Two limit switches must sit at exact places inside a closed rail. Design what carries them; it is slid in from the rail's end. Measure from the rail's rear end, heights from its floor.

The rail is 439.5 mm long and 26 mm wide inside, or up to 0.3 mm wider as extruded, with ledges overhead at 8.3 mm that reach 1.8 mm in from each side wall. Stops at both of its ends keep the carrier in. The switches are 19.8 x 10.2 x 6.4 mm, lying flat, with two 2.35 mm holes 9.5 mm apart; the plunger is 2.5 mm rearward of their middle, its free tip 9.1 mm from their line. The plungers stand at 78.4 and 413.6 mm, 5.1 mm high, tips 7.6 mm to one side of the centre line. A passing cam presses them sideways with up to 20 N. The cam reaches down to 4 mm above the floor, the nut that bears it to 10 mm. Two 1.8 mm wires run along the sides, 10.7 mm from the centre line, and must stay there. Yearly need: 100,000.

The distance between the switches sets the chair's stroke, so one piece holds both. It is an ABS tray, injection moulded flat, 438.5 mm long: 0.5 mm shorter than the rail at each end. The floor is 1.5 mm thick. Low side walls stiffen it and reach to 0.2 mm below the ledges, which keep it down.

Each switch drops over two pins and under two snap hooks, so it needs no screws. Openings in the floor below the hooks let the mould form their barbs without slides.

The cam's push would shift the tray sideways and make a switch open late. Behind each switch, two pads therefore reach to 0.02 mm from the rail's wall, or 0.17 mm in the widest rail, while the rest of the tray keeps 0.2 mm so that it slides in easily.

Small posts along the sides leave a 1.55 mm gap, which pinches the 1.8 mm wires against the walls.

CAD program (build123d, mm):

```python
"""Switch carrier. Lies under the rail's ledges, sets the two switches to the stroke and holds their wires.

The solid's x starts at the tray's rear end, 0.5 mm inside the rail's, and its z at the rail's floor.
The constants for stroke, rail and clips count from the actuator's rear pin, 64.5 mm behind the rail's rear end,
and from the lead screw's axis, 20.5 mm above the rail's floor.
"""

import math
from build123d import *

CLOSED, STROKE = 157, 307
OVERRUN = 5.5  # from the stroke's far end to the end cap: room for the motor to coast
DRAFT = 0.6  # ribs, bosses and cores
RAIL_W = 30
RAIL_BOTTOM = -22.5
RAIL_WALL, RAIL_FROM = 2, 64.5
LEDGE_Z = -12.2
SLIDER_L = 66
CAM_FLAT = 13
CAM_ANGLE = 20
CAP_FROM = CLOSED + STROKE + SLIDER_L / 2 + OVERRUN
CAP_SKIRT = 1.5
RAIL_TO = CAP_FROM + CAP_SKIRT
SWITCH_L, SWITCH_H, SWITCH_T, SWITCH_FOOT = 19.8, 10.2, 6.4, 2.9  # subminiature V4 case
SWITCH_HOLES = 9.5
SWITCH_HOLE = 2.35
PLUNGER_X = -2.5
SWITCH_Y, SWITCH_PAD, PRESSED, CAM_RISE = -1.5, 0.4, 1.3, 1.6  # pressed at the stroke's end and at the ramp's crest
HOOK_T, HOOK_W, HOOK_Y, HOOK_BARB, HOOK_HEAD, HOOK_PLAY = 0.9, 3, -1.4, 0.4, 0.7, 0.2  # snap hooks over the switches
TRIP = CAM_FLAT + (CAM_RISE - PRESSED) / math.tan(math.radians(CAM_ANGLE)) + 0.3  # the round tip meets the ramp 0.3 early
SWITCH_XS = CLOSED - TRIP - PLUNGER_X, CLOSED + STROKE + TRIP - PLUNGER_X
CARRIER_T, CARRIER_SIDE, CARRIER_PLAY, CARRIER_FLOAT = 1.5, 1.3, 0.2, 0.5
DATUM_PITCH, DATUM_L, DATUM_H = 24, 4, 3  # pads behind each switch that lean on the rail's wall
CARRIER_FROM, CARRIER_Z = RAIL_FROM + CARRIER_FLOAT, RAIL_BOTTOM + RAIL_WALL
WIRE_D = 1.8
CLIP_GAP, CLIP_PITCH, CLIP_XS = 1.55, 56, (76, 116, 172)  # posts that pinch the wires against the carrier's sides


def slope(length, angle=DRAFT):
    return length * math.tan(math.radians(angle))


def patch(u0, u1, v0, v1, radius=0):
    """A rectangle between two pairs of limits."""
    with BuildSketch() as sketch:
        with Locations(((u0 + u1) / 2, (v0 + v1) / 2)):
            Rectangle(abs(u1 - u0), abs(v1 - v0))
        if radius:
            fillet(sketch.vertices(), radius)
    return sketch.sketch


def drafted(sketch, start, end, angle=DRAFT, plane=Plane.XY):
    """The sketch laid at start and drawn to end, narrowing on its way."""
    with BuildPart() as prism:
        with BuildSketch(plane.offset(start)):
            add(sketch)
        extrude(amount=end - start, taper=angle)
    return prism.part


def turned(profile):
    """A solid of revolution about z from (radius, z) corners."""
    with BuildPart() as solid:
        with BuildSketch(Plane.XZ):
            Polygon(*profile, align=None)
        revolve(axis=Axis.Z)
    return solid.part


CLIPS = [*CLIP_XS[:-1], *range(CLIP_XS[-1], int(SWITCH_XS[1]), CLIP_PITCH)]
HOOKS = [Location((x - CARRIER_FROM + way * SWITCH_L / 2, SWITCH_Y + HOOK_Y, 0), (0, 0, 90 - 90 * way)) for x in SWITCH_XS for way in (1, -1)]
BARB_Z = CARRIER_T + SWITCH_PAD + SWITCH_T + HOOK_PLAY


def snap_hook():
    """A post at a switch's end, with a ramp on its head; the switch lies toward -x."""
    with BuildPart() as hook:
        add(drafted(patch(-HOOK_BARB - slope(BARB_Z - CARRIER_T), HOOK_T + 0.15, -HOOK_W / 2, HOOK_W / 2), CARRIER_T, BARB_Z + HOOK_HEAD))
        chamfer(hook.edges().group_by(Axis.Z)[-1].sort_by(Axis.X)[0], HOOK_HEAD - 0.15)
    return hook.part


def hook_window():
    """The opening through the carrier's floor that leaves a hook its barb."""
    return drafted(patch(-2.4, 0.05 + slope(BARB_Z), -HOOK_W / 2 - 0.2, HOOK_W / 2 + 0.2), 0, BARB_Z)


half, length, high = RAIL_W / 2 - RAIL_WALL - CARRIER_PLAY, RAIL_TO - CARRIER_FLOAT - CARRIER_FROM, LEDGE_Z - CARRIER_Z - CARRIER_PLAY
lean, pin = slope(high), SWITCH_HOLE / 2 - 0.03
with BuildPart() as carrier:
    with BuildSketch(Plane.YZ):
        Polygon((0, 0), (half - 0.5, 0), (half, 0.5), (half - lean, high), (half - CARRIER_SIDE + lean, high), (half - CARRIER_SIDE, CARRIER_T), (0, CARRIER_T), align=None)
        mirror(about=Plane.YZ)
    extrude(amount=length)
    add(drafted(patch(0, length, -2 * half, 2 * half), 0, high), mode=Mode.INTERSECT)
    for x in SWITCH_XS:
        with Locations((x - CARRIER_FROM, SWITCH_Y, CARRIER_T)):
            add(drafted(patch(-SWITCH_L / 2, SWITCH_L / 2, -SWITCH_FOOT, SWITCH_H - SWITCH_FOOT), 0, SWITCH_PAD))
            with GridLocations(SWITCH_HOLES, 0, 2, 1):
                add(turned([(0, 0), (pin, 0), (pin, 3), (pin - 0.3, 3.6), (0, 3.6)]))
        with Locations((x - CARRIER_FROM, 0, 0)), GridLocations(DATUM_PITCH, 0, 2, 1):
            add(drafted(patch(-DATUM_L / 2, DATUM_L / 2, 0.02 - half - CARRIER_PLAY, 0.5 - half), 0.5, DATUM_H))
    with Locations(*HOOKS):
        add(snap_hook())
        add(hook_window(), mode=Mode.SUBTRACT)
    clip_y = half - CARRIER_SIDE - CLIP_GAP
    with Locations(*[(x - CARRIER_FROM, 0, CARRIER_T) for x in CLIPS]):
        for way in (1, -1):
            add(drafted(patch(-4, 4, way * clip_y, way * (clip_y - 1.1)), 0, WIRE_D + 0.1))

result = carrier.part
```
